Servo motors leave the works with a bare, oiled shaft end and the key already in it. Both need a cover until the motor is mounted.

What it goes on, measured from the shaft's shoulder:
- Shaft 9.0 mm across and 20 mm long, with a 0.4 mm chamfer at its tip. The shoulder behind it is 12 mm across.
- Key 3 mm wide, from 3 to 17 mm, its top 5.7 mm from the axis.
- Round the shoulder is an open recess, 35 mm across.

What it has to do:
- stay on through packing and transport, whatever way the motor lies;
- come off by hand, without a tool and without marking the ground surface;
- keep knocks off the shaft's tip and the key's edges.

20,000 a year.

Soft, tough and cheap to mould: LDPE can stretch over the shaft and won't scratch it.

The bore tapers by 0.6° a side, which the mould needs anyway, and I let the taper do the holding. At the mouth it is 9.16 mm and slips on; near the tip it is 0.25 mm smaller than the shaft, so the cap grips over roughly the last 12 mm.

The key gets a channel of its own under a ridge, 3.4 mm wide at the mouth and about 1 mm higher than the key. It clears the key, so the cap holds on the round shaft and not on the key's edges.

The bore is 19.8 mm deep and stops the mouth 0.2 mm short of the shoulder. The closed end is 2.2 mm thick, where the knocks come. To pull it off there is a brim, 16 mm across and 1.6 mm thick, and fine ribs round the outside.

The part in FreeCAD (millimetres):

```python
"""Shaft cap. Open at z = 0."""

import math
import FreeCAD as App
import Part
from FreeCAD import Vector

END_D, END_L = 9.005, 20
KEY_B = 3
SHAFT_CHAMFER = 0.4
CAP_GRIP, CAP_WALL = 0.25, 1  # the grip is twice the moulding's scatter
SHAFT_CAP_D, SHAFT_CAP_L = 11.8, 22
SHAFT_CAP_Z, BRIM_D, BRIM_T = -0.2, 16, 1.6
RIDGE_W, RIDGE_H, RIDGE_L = 4.8, 7.9, 18.6
RIDGE_TIP, RIDGE_TIP_R, RIDGE_R = 19.6, 2, 0.8
FLUTES, FLUTE_H = 40, 0.12
PE_DRAFT = 0.6


def tan(degrees):
    return math.tan(math.radians(degrees))


def polar(radius, degrees):
    return radius * math.cos(math.radians(degrees)), radius * math.sin(math.radians(degrees))


def polygon(points):
    return Part.makePolygon(points + points[:1])


def rounded_rectangle(width, height, r, z):
    """A wire at height z, centred on x, with its low side at y = 0."""
    x, h = width / 2, height
    c = r * (1 - math.sqrt(0.5))
    sides = [
        ((r - x, 0), (x - r, 0)),
        ((x - r, 0), (x - c, c), (x, r)),
        ((x, r), (x, h - r)),
        ((x, h - r), (x - c, h - c), (x - r, h)),
        ((x - r, h), (r - x, h)),
        ((r - x, h), (c - x, h - c), (-x, h - r)),
        ((-x, h - r), (-x, r)),
        ((-x, r), (c - x, c), (r - x, 0)),
    ]
    edges = []
    for side in sides:
        points = [Vector(px, py, z) for px, py in side]
        curve = Part.Arc(*points) if len(points) == 3 else Part.LineSegment(*points)
        edges.append(curve.toShape())
    return Part.Wire(edges)


def shaft_cap_room():
    """The inside, with the key's channel; it grips the shaft near its end."""
    depth = END_L + SHAFT_CAP_Z
    r = (END_D - CAP_GRIP) / 2 + (depth - SHAFT_CHAMFER) * tan(PE_DRAFT)
    room = Part.makeCone(r, r - depth * tan(PE_DRAFT), depth)
    room = room.makeFillet(SHAFT_CHAMFER, [e for e in room.Edges if e.CenterOfMass.z > depth - 0.01])
    sections = []
    for z in (0, RIDGE_L - CAP_WALL):
        sections.append(rounded_rectangle(KEY_B + 0.4 - 2 * z * tan(PE_DRAFT), RIDGE_H - CAP_WALL - z * tan(PE_DRAFT), 0.6, z))
    channel = Part.makeLoft(sections, True, True)
    return room.fuse(channel).removeSplitter()


def shaft_cap_ridge():
    """The ridge over the key, with a round nose."""
    foot, lean = RIDGE_W / 2 + 0.1, RIDGE_TIP * tan(PE_DRAFT)
    plan = polygon([Vector(-foot, 0, 0), Vector(foot, 0, 0), Vector(foot - lean, 0, RIDGE_TIP), Vector(lean - foot, 0, RIDGE_TIP)])
    ridge = Part.Face(plan).extrude(Vector(0, RIDGE_H + 1, 0))
    nose = [e for e in ridge.Edges if e.CenterOfMass.z > RIDGE_TIP - 0.01 and e.Length > RIDGE_H]
    ridge = ridge.makeFillet(RIDGE_TIP_R, nose)
    # the back leans in by the draft
    low, high = -1, RIDGE_TIP + 1
    waste = polygon([
        Vector(-RIDGE_W, RIDGE_H - low * tan(PE_DRAFT), low),
        Vector(-RIDGE_W, RIDGE_H + 5, low),
        Vector(-RIDGE_W, RIDGE_H + 5, high),
        Vector(-RIDGE_W, RIDGE_H - high * tan(PE_DRAFT), high),
    ])
    ridge = ridge.cut(Part.Face(waste).extrude(Vector(2 * RIDGE_W, 0, 0)))
    back = max(ridge.Faces, key=lambda f: f.CenterOfMass.y)
    return ridge.makeFillet(RIDGE_R, [e for e in back.Edges if e.CenterOfMass.z > 1])


shoulder = Vector(SHAFT_CAP_D / 2 - RIDGE_L * tan(PE_DRAFT), 0, RIDGE_L + 1.2)
top = Vector(0, 0, SHAFT_CAP_L)
outline = Part.makePolygon([shoulder, Vector(SHAFT_CAP_D / 2, 0, 0), Vector(0, 0, 0), top])
dome = Part.BSplineCurve()
dome.interpolate(
    Points=[shoulder, Vector(SHAFT_CAP_D / 2 - 1.3, 0, SHAFT_CAP_L - 0.7), top],
    InitialTangent=Vector(-0.05, 0, 1),
    FinalTangent=Vector(-1, 0, 0),
)
profile = Part.Face(Part.Wire(outline.Edges + [dome.toShape()]))
cap = profile.revolve(Vector(0, 0, 0), Vector(0, 0, 1), 360)

# fine ribs to grip it by
sections = []
for z in (BRIM_T / 2, RIDGE_L):
    r = SHAFT_CAP_D / 2 - z * tan(PE_DRAFT)
    sections.append(polygon([Vector(*polar(r + 0.02 + FLUTE_H * (k % 2), 180 / FLUTES * k), z) for k in range(2 * FLUTES)]))
cap = cap.fuse(Part.makeLoft(sections, True, True)).removeSplitter()

cap = cap.fuse(shaft_cap_ridge()).removeSplitter()
cap = cap.fuse(Part.makeCylinder(BRIM_D / 2, BRIM_T)).removeSplitter()
cap = cap.cut(shaft_cap_room())

result = cap
Part.show(result)
```
